Where a robot's forearm joins its elbow, a metal clamp sits in a groove round the arm. Dust and splashes must stay out of the joint.

- Groove: 14 mm wide between two shoulders, both 95 mm in diameter.
- Clamp: 95 mm outside at its middle, tapering to 94.6 mm toward each edge, centred in the groove but up to 0.3 mm off to either side. At each edge it is cut back to 92.4 mm diameter, from 5.3 mm off its middle outward.
- The cover may stand up to 1.5 mm proud of the arm and must have no hard edge, since people touch it.
- A technician takes it off by hand to reach the clamp, and puts it back.
- IP54, 0 to 50 °C, traces of oil and grease.
- The joint does not move.
- 6,000 a year.

A closed rubber ring needs no fastener: it stretches over the 95 mm arm and grips the clamp. Nitrile rubber stands oil and grease, and compression moulding needs only a simple tool at 6,000 a year.

The ring is moulded 93 mm inside and 95.2 mm outside. Its 1.1 mm wall stands 1.1 mm proud once it is on the clamp, with outer edges rounded to 0.5 mm. Its body is then 13.4 mm wide, 0.3 mm short of each shoulder, so it drops in without jamming.

It grips because it is 2 mm smaller than the clamp, a stretch of 2%. Moulding varies such a diameter by about 0.5 mm, and at 50 °C the rubber grows some 0.4 mm more than the clamp, so a ring only 0.2 mm smaller could hang loose. This one is still 1.1 mm smaller with both against it. The stretch narrows the rubber by 1%, so the whole section is moulded that much wider: 13.54 mm across the body and 15.12 mm across the lips.

Sealing is left to a lip on each side, which stands in the clamp's cut-back edge. On the clamp the lips would span 14.96 mm if no shoulder stopped them, so each presses 0.48 mm against its shoulder. With the clamp 0.3 mm off centre, the looser lip still has 0.18 mm of squeeze. Each lip thins from 1 mm at the root to 0.4 mm at the tip, so it yields easily.

The model, in CadQuery:

```python
"""Medium band."""

import cadquery as cq

BAND_THICK = 1.1
BAND_GRIP = 1  # the bore's radius is moulded this much smaller than the clamp's, so that the ring grips
BAND_GAP = 0.3  # from its outer edge to the shoulder on each side
BAND_LIP, BAND_TIP = 1, 0.4  # how far each lip's root reaches in from the bore, and the lip's width at its sealing edge
BAND_ROOM, BAND_SQUEEZE = 1.7, 0.48  # from the shoulder to the clamp's cut-back, where a lip stands, and how far the free lip reaches past the shoulder; the clamp strays 0.3 at most
HEAVY_RIM = dict(span=14, slide=1, cove_r=4, cove_w=2.4, crest=0.5, tooth=2, key_tooth=2, key_d=3, key_long=10, key_high=3, pilot=1.2, m=4, seat=7, screw=20)
MEDIUM_CLAMP = dict(name="Medium", od=95, rim=77, neck=71, tooth_bore=65, bore=58, screw_x=42.4, **HEAVY_RIM)


def section(points):
    """A half section through (radius, z) points; a third number is the radius of the arc that ends there, positive clockwise."""
    sketch = cq.Workplane("XZ").moveTo(*points[0][:2])
    for p in points[1:]:
        sketch = sketch.radiusArc(p[:2], p[2]) if len(p) > 2 else sketch.lineTo(*p)
    return sketch.close()


def backward(points):
    """The same line of points and arcs from its other end."""
    arcs = [()] + [(-p[2],) if len(p) > 2 else () for p in points[:0:-1]]
    return [(*p[:2], *arc) for p, arc in zip(points[::-1], arcs)]


def band_section(c):
    """As moulded: smaller than on the clamp, and wider, since the stretch narrows it."""
    radius, shoulder = c["od"] / 2, c["span"] / 2
    inside = radius - BAND_GRIP
    outside, lip, widen = inside + BAND_THICK, inside - BAND_LIP, (radius / inside) ** 0.5
    half, back, free = (widen * z for z in (shoulder - BAND_GAP, shoulder - BAND_ROOM, shoulder + BAND_SQUEEZE))
    upper = [(outside, half - 0.5), (outside - 0.5, half, -0.5), (inside, half), (lip + 0.3 + BAND_TIP, free), (lip + 0.3, free), (lip, back), (inside, back)]
    return upper + backward([(r, -z, *(-a for a in arc)) for r, z, *arc in upper])


points = band_section(MEDIUM_CLAMP)

result = section(points).revolve(360, (0, 0, 0), (0, 1, 0))
```
